Rows of battery cells are bolted down in a sheet steel case. Each end of a row needs an anchorage on the case's floor.

- The floor is 1.2 mm steel sheet. It keeps out rain and may not be pierced.
- The row ends in an upright plate, 12 mm thick and 109 high, whose underside lies 12 above the floor and must be supported there.
- Two M6 x 120 bolts pass down through the plate, 80 mm apart on its middle line.
- Toward the cells, an insulating film comes down to the floor 6 mm from the bolts' line; it may be touched. Away from them 8.7 mm is free.
- Load: a row weighs about 17 kg and has four bolts. If the case is turned over in transport, each pulls with 17 x 9.81 / 4 = 42 N.
- Closed case, -10 to 55 °C.
- Eight in a product, 160,000 a year.

The sheet is too thin for an M6 thread and may not be drilled, so the thread needs a block on top of it. The gap under the end plate is 12 mm and the plate is 12 mm thick. Bright square bar of 12 mm fills that space as it comes, and only has to be sawn to length and tapped.

The bolts are 120 long and the plate 109 high, so 11 mm of bolt enters the rail. That is almost twice the thread's diameter, far more than 42 N needs, and the tip stops 1 mm above the floor.

The rail is 100 mm long, which leaves 10 mm beyond each bolt's centre. One piece for both bolts keeps their spacing, whatever the welding does.

Mild steel S235 welds readily to the floor. Both holes are tapped right through, so the tap needs no blind end; the floor closes them below. The rail is coated with the case, its threads masked.

CAD program (build123d, mm):

```python
"""Pack rail."""

from build123d import *

RAIL = (12, 100, 12)
END_BOLT_Y = 40
CUT = Mode.SUBTRACT
MIDDLE = ((0, 0),)


def level(z):
    return Plane.XY.offset(z)


def plates(plane, w, h, r=0, at=MIDDLE):
    with BuildSketch(plane) as sketch:
        with Locations(*at):
            if 2 * r >= min(w, h):
                SlotOverall(max(w, h), min(w, h), rotation=0 if w > h else 90)
            elif r:
                RectangleRounded(w, h, r)
            else:
                Rectangle(w, h)
    return sketch.sketch


def discs(plane, d, at=MIDDLE):
    with BuildSketch(plane) as sketch:
        with Locations(*at):
            Circle(d / 2)
    return sketch.sketch


def flat_piece(size, t, holes=(), windows=()):
    """A flat piece on z = 0. holes: (diameter, places); windows: (width, height and radius, places)."""
    with BuildPart() as piece:
        extrude(plates(level(0), *size), t)
        for window, at in windows:
            extrude(plates(level(0), *window, at=at), t, mode=CUT)
        for d, at in holes:
            extrude(discs(level(0), d, at), t, mode=CUT)
    return piece.part


RAIL_HOLES = [(level(RAIL[2]), 6, [(0, -END_BOLT_Y), (0, END_BOLT_Y)], -RAIL[2])]
blank = flat_piece(RAIL[:2], RAIL[2])
holes = RAIL_HOLES

with BuildPart() as piece:
    add(blank)
    for plane, d, at, depth in holes:
        extrude(discs(plane, d, at), depth, mode=CUT)

result = piece.part
```
